A small brushed motor lies with its front against a gearbox's face, and this part holds it there from behind with a steady push of a few newtons, put on and taken off by hand. Measured from that face and the motor's axis, the can is 25 mm long and 20.1 mm wide, and its rear carries a round boss 10 mm across and 2.3 mm high that must stay visible, while the leads leave below the can. The gearbox's sides are 21.2 mm apart and each has a barb 0.9 mm proud, 2.5 mm high from the axis upward, whose catch faces away from the motor 2.3 mm behind the face; a tray fills the space beside the can from 3 mm below the axis downward. It works indoors, and 20,000 are made a year.

Screws would be slow here and would need bosses beside the motor, so I use a snap: a wall across the motor's rear with two long arms that reach the barbs. ABS is stiff enough to hold and springy enough to open.

The arms are 1.6 mm thick and 29.5 mm long. Riding over a 0.9 mm barb about 27 mm from the root strains them by 1.5 × 1.6 × 0.9 / 27² = 0.3 %, which ABS bears many times. A window in each arm takes the barb; each needs a slide in the mould. Flanges at the arms' ends give fingers something to pull.

An open ring with a 10.2 mm bore goes round the end boss and keeps the motor's rear central. Two pads above and below the bore stand 0.2 mm proud, so closing the snap bows the wall and presses the motor home. I estimate 4 N, to be tested. The arms stay above the tray, and the wall leaves the leads free.

The model, in OpenSCAD:

```openscad
// Motor cradle.
//
// x runs across, y up and z from the motor into the gearbox. The gearbox's face is at z = -22.6 (BOX_FRONT), the motor's axis at x = 0, y = 38.45 (MOTOR_Y).

$fn = 96;

WALL = 1.6;
THIN = 1.3;
FINE = 0.6;  // degrees: ribs, bores and seats
PLAY = 0.2;
LEAD_IN = 0.3;
MODULE = 0.5;
MOTOR_TEETH = 9;
SMALL_TEETH = 10;
LARGE_TEETH = 36;
OUTPUT_TEETH = 42;
FIRST_STAGE = MODULE * (MOTOR_TEETH + LARGE_TEETH) / 2;
STAGE = MODULE * (SMALL_TEETH + LARGE_TEETH) / 2;
LAST_STAGE = MODULE * (SMALL_TEETH + OUTPUT_TEETH) / 2;
PIN_OFFSET = 4.2;
PIN_LOW = sqrt(pow(LAST_STAGE, 2) - pow(PIN_OFFSET, 2));
PIN_RISE = sqrt(pow(STAGE, 2) - pow(2 * PIN_OFFSET, 2));
MOTOR_Y = PIN_LOW + 2 * PIN_RISE + sqrt(pow(FIRST_STAGE, 2) - pow(PIN_OFFSET, 2));
BOX_FRONT = -22.6;
BARB_Y = [38.4, 40.9];
BARB_Z = -20.3;
CRADLE_PAD = [3, 0.8];  // two pads bow the cradle's wall, which presses the motor home with 4 N
CRADLE_BOW = 0.2;
MOTOR_L = 25;
BELL_BOSS = 10;
ARM_X = [10.3, 11.9];
ARM_Y = [36.9, 44.8];
ARM_END = -18.1;
CRADLE_LOW = 35.7;
RING_D = 12.6;
RING_RISE = 0.5;
FINGER_X = 14.7;
FINGER_R = 0.5;

seat = BOX_FRONT - MOTOR_L;
run = (ARM_END - seat) * tan(FINE);
eps = 0.01;

module rect(x0, x1, y0, y1) {
    translate([x0, y0]) square([x1 - x0, y1 - y0]);
}

// A cored hole with a lead-in at its mouth
module bore(diameter, mouth, end) {
    r = diameter / 2;
    rotate_extrude()
        polygon([
            [0, mouth + eps], [r + LEAD_IN, mouth + eps], [r + LEAD_IN, mouth],
            [r, mouth - LEAD_IN], [r, end - eps], [0, end - eps]
        ]);
}

module back_wall() {
    difference() {
        union() {
            translate([0, 0, seat - WALL])
                linear_extrude(WALL)
                    rect(-ARM_X[1], ARM_X[1], CRADLE_LOW, ARM_Y[1]);
            // The open ring takes the motor's 10 mm end boss
            translate([0, MOTOR_Y, seat - WALL - RING_RISE])
                cylinder(d = RING_D, h = WALL + RING_RISE);
        }
        translate([0, MOTOR_Y, 0])
            bore(BELL_BOSS + PLAY, seat, seat - WALL - RING_RISE);
    }
}

module pads() {
    translate([0, MOTOR_Y, seat - eps])
        linear_extrude(CRADLE_BOW + eps)
            intersection() {
                circle(d = RING_D - 0.1);
                for (side = [1, -1])
                    translate([0, side * (RING_D / 2 - 0.1 - CRADLE_PAD[1] / 2)])
                        square(CRADLE_PAD, center = true);
            }
}

// The arm leans outward and narrows toward its end
module arm() {
    intersection() {
        translate([0, ARM_Y[1] + eps, 0])
            rotate([90, 0, 0])
                linear_extrude(ARM_Y[1] - ARM_Y[0] + 2 * eps)
                    polygon([
                        [ARM_X[0], seat - eps], [ARM_X[1], seat - eps], [ARM_X[1], seat],
                        [ARM_X[1] + run, ARM_END], [ARM_X[0] + run, ARM_END], [ARM_X[0], seat]
                    ]);
        rotate([90, 0, 90])
            linear_extrude(FINGER_X)
                polygon([
                    [ARM_Y[0], seat - eps], [ARM_Y[1], seat - eps], [ARM_Y[1], seat],
                    [ARM_Y[1] - run, ARM_END], [ARM_Y[0] + run, ARM_END], [ARM_Y[0], seat]
                ]);
    }
}

module finger() {
    translate([0, 0, ARM_END - THIN])
        linear_extrude(THIN)
            offset(r = FINGER_R) offset(delta = -FINGER_R)
                rect(ARM_X[0] + 0.5, FINGER_X, ARM_Y[0] + run, ARM_Y[1] - run);
}

module cradle_window() {
    translate([ARM_X[0], 0, 0])
        rotate([90, 0, 90])
            linear_extrude(FINGER_X - ARM_X[0])
                rect(BARB_Y[0] - PLAY / 2, BARB_Y[1] + PLAY / 2, BOX_FRONT - PLAY, BARB_Z);
}

module cradle() {
    back_wall();
    pads();
    for (side = [0, 1])
        mirror([side, 0, 0])
            difference() {
                union() {
                    arm();
                    finger();
                }
                cradle_window();
            }
}

cradle();
```
